In a servo motor the front ball bearing, 80 mm outside, must be clamped in its bracket so that a 490 N push on the shaft cannot drive it rearward. Its outer ring stands 0.2 mm proud of the bracket's rear face, and everything within 71 mm diameter belongs to the bearing's seal and turning parts. Two M6 screws on a 92 mm circle, opposite each other, come through the bracket from the front and end about 6.5 mm behind the bearing; nobody can reach in from behind once the rotor is in place. Windings start at 109 mm diameter, and the rotor turns 12 mm behind the bearing's rear face. We need 3,000 a year.

A flat ring does this job, so it is laser-cut from S235 plate and zinc plated. The bore is 71 mm, which covers the outer ring's face and stays clear of the seal. The outside is 104 mm, which leaves 3 mm of metal beyond the screw threads and clears the windings.

Since the back cannot be reached, the plate itself is tapped M6, and the screws draw it forward. It is 6 mm thick, so the thread is one diameter long and the rotor stays 6 mm away.

The thrust bends the ring most at its two screws: 490 N x 38 mm / 2π = 3.0 N m, where 38 mm is the mean radius of the outer ring's face. The section there, less the hole, is 10.5 x 6 mm, which gives 47 MPa from the thrust alone; tightening the screws adds to it. The bearing stands proud, so the plate presses on the ring before it can touch the bracket.

CAD program (OpenSCAD, mm):

```openscad
// Bearing retainer.

$fn = 192;

RETAINER_PCD = 92;
RETAINER_D = 104;
RETAINER_BORE = 71;
RETAINER_T = 6;
SCREW_HOLE_D = 6;
SCREW_COUNT = 2;

eps = 0.01;

module ring(outside, bore) {
    difference() {
        circle(d = outside);
        circle(d = bore);
    }
}

// Evenly spaced on a pitch circle.
module circle_of(diameter, count, first = 0) {
    for (k = [0 : count - 1])
        rotate([0, 0, first + k * 360 / count])
            translate([diameter / 2, 0, 0])
                children();
}

difference() {
    linear_extrude(height = RETAINER_T)
        ring(RETAINER_D, RETAINER_BORE);

    circle_of(RETAINER_PCD, SCREW_COUNT)
        translate([0, 0, -eps])
            cylinder(d = SCREW_HOLE_D, h = RETAINER_T + 2 * eps);
}
```
